- Lets a small solenoid plunger switch the air that pushes a valve spool; 3,000 a year.
- Datum: valve block's end face x = 0, spool axis x; mm.
- Block: M3 threads at (y, z) = (9, −18) and (−9, 18); supply air from a 4 hole at z = 17, O-ring 4 × 1.5.
- Pilot piston: 21.84 across, 6 long, travelling from x = 12 until it lands on the block. Its block side must breathe.
- Solenoid tube: shoulder at x = 30, thread M12 × 1, 5.5 long, O-ring 13 × 1.5. Its 8 mm plunger shuts off supply at x = 21.3 and lifts 0.8.
- Hand override: axis x = 20, head seated at z = 24, 5.94 shank to z = 10, then 4.2 tip to z = 2.4. A flat on the tip, 0.8 from its axis, clears the shut plunger; a quarter turn lifts the plunger. Its O-ring is 6.4 across when fitted. A 2 mm pin along y at x = 23, z = 19.5 retains it.
- Actuator wall at y = 14.
- Air up to 8 bar.

Almost every feature is a straight hole, so I mill and drill the housing from 6061 bar, 30 × 27 × 48 mm. The 27 mm width clears the actuator wall by 0.5 mm.

Supply air enters through a 2 mm hole, meets a cross hole drilled from the top and closed by an M3 plug, and reaches a 1.2 mm nozzle. At 8 bar that nozzle pushes the plunger with only 0.9 N. Its seat stands 1 mm above the chamber floor and is 1.7 mm across, so the plunger closes on a narrow ring. A second 1.2 mm hole leads from the plunger chamber to the 22 mm cylinder.

A shallow slot in the joint face vents the piston's other side. The override bore starts 6.6 mm wide, so its 6.4 mm O-ring passes the pin hole without being cut. An 18° cone then closes the bore to 6 mm.

The part in OpenSCAD (millimetres):

```openscad
// Pilot housing.

$fn = 96;
eps = 0.01;

// turns +z to the way a hole goes
RIGHT = [0, 90, 0];
LEFT = [0, -90, 0];
FRONT = [90, 0, 0];
DOWN = [180, 0, 0];

PLAY = 0.05;
LEAD_IN = 0.7;
SEAL_RAMP = 18;  // ISO 3601-2 lead-in for O-rings
SEAL_SLOPE = tan(SEAL_RAMP);
BLOCK_W = 28;
BLOCK_H = 48;
PILOT_L = 30;
END_W = BLOCK_W - 1;  // clears the actuator wall, so that the valve block seats on its seals
PILOT_D = 22;
PILOT_DEPTH = 12;
NOZZLE_X = 21.3;
PASSAGE_Z = 17;
BREATHER = [2, 0.5];
NOZZLE_D = 3;
NOZZLE_LIP = 1.7;
NOZZLE_H = 1;
PLUNGER_ROOM = 11;
LIFT = 0.8;
OVERRIDE_X = 20;
OVERRIDE_TIP = NOZZLE_X + LIFT - OVERRIDE_X;
OVERRIDE_D = 6;
OVERRIDE_MOUTH = [6.6, 6];  // the wider mouth takes the O-ring clear past the pin's hole
NOTCH_Z = -4.5;
END_SCREWS = [[9, -18], [-9, 18]];

module drill(place, way, d, depth) {
    translate(place) rotate(way) translate([0, 0, -eps])
        cylinder(d = d, h = depth + eps);
}

module pilot_holes() {
    // pilot cylinder
    drill([0, 0, 0], RIGHT, PILOT_D, PILOT_DEPTH);
    // passage seal
    drill([0, 0, PASSAGE_Z], RIGHT, 7.2, 1.15);
    // pilot passage
    drill([0, 0, PASSAGE_Z], RIGHT, 2, 14.5);
    // override pin
    drill([OVERRIDE_X + 3, END_W / 2, BLOCK_H / 2 + NOTCH_Z], FRONT, 2, 18);
    // cross passage
    drill([14.5, 0, BLOCK_H / 2], DOWN, 2.5, BLOCK_H / 2 + 0.8);
    // passage plug, M3
    drill([14.5, 0, BLOCK_H / 2], DOWN, 3, 5);
    // override mouth, seat and tip
    drill([OVERRIDE_X, 0, BLOCK_H / 2], DOWN, OVERRIDE_MOUTH[0], OVERRIDE_MOUTH[1]);
    drill([OVERRIDE_X, 0, BLOCK_H / 2], DOWN, OVERRIDE_D, 14.5);
    drill([OVERRIDE_X, 0, BLOCK_H / 2], DOWN, 2 * OVERRIDE_TIP + PLAY, BLOCK_H / 2 - 2.2);
    // plunger chamber, with its M12 x 1 thread
    drill([PILOT_L, 0, 0], LEFT, PLUNGER_ROOM, PILOT_L - NOZZLE_X);
    drill([PILOT_L, 0, 0], LEFT, 12, 7.1);
    // tube seal
    drill([PILOT_L, 0, 0], LEFT, 16, 1.15);
    // nozzle
    drill([NOZZLE_X, 0, 0], LEFT, 1.2, NOZZLE_X - 14.5);
    // transfer
    drill([NOZZLE_X, 0, -3.5], LEFT, 1.2, NOZZLE_X - PILOT_DEPTH + 0.5);
    // end screws and their heads
    for (p = END_SCREWS) {
        drill([PILOT_L, p[0], p[1]], LEFT, 6, 11);
        drill([PILOT_L, p[0], p[1]], LEFT, 3.4, PILOT_L + 0.5);
    }
}

module nozzle_ring() {
    lip = NOZZLE_LIP / 2;
    foot = NOZZLE_D / 2;
    wall = PLUNGER_ROOM / 2;
    floor_x = NOZZLE_X - NOZZLE_H;
    rotate(RIGHT) rotate_extrude()
        polygon([
            [lip, NOZZLE_X + eps],
            [lip, NOZZLE_X],
            [foot, NOZZLE_X + lip - foot],
            [foot, floor_x],
            [wall, floor_x],
            [wall, NOZZLE_X + eps]
        ]);
}

module pilot_lead_in() {
    rotate(RIGHT) translate([0, 0, -eps])
        cylinder(r1 = PILOT_D / 2 + LEAD_IN + eps, r2 = PILOT_D / 2 - LEAD_IN, h = 2 * LEAD_IN + eps);
}

module override_lead_in() {
    top = -OVERRIDE_MOUTH[1];
    bottom = top - (OVERRIDE_MOUTH[0] - OVERRIDE_D) / 2 / SEAL_SLOPE;
    translate([OVERRIDE_X, 0, BLOCK_H / 2]) rotate_extrude()
        polygon([
            [0, bottom],
            [OVERRIDE_D / 2, bottom],
            [OVERRIDE_MOUTH[0] / 2, top],
            [OVERRIDE_MOUTH[0] / 2, top + eps],
            [0, top + eps]
        ]);
}

difference() {
    rotate([90, 0, 90]) linear_extrude(PILOT_L)
        offset(r = 1) square([END_W - 2, BLOCK_H - 2], center = true);

    // vents the back of the piston
    translate([-BREATHER[1], -BREATHER[0] / 2, -BLOCK_H / 2 - eps])
        cube([2 * BREATHER[1], BREATHER[0], BLOCK_H / 2 + eps]);

    pilot_holes();
    nozzle_ring();  // leaves the nozzle as a raised seat
    pilot_lead_in();
    override_lead_in();
}
```
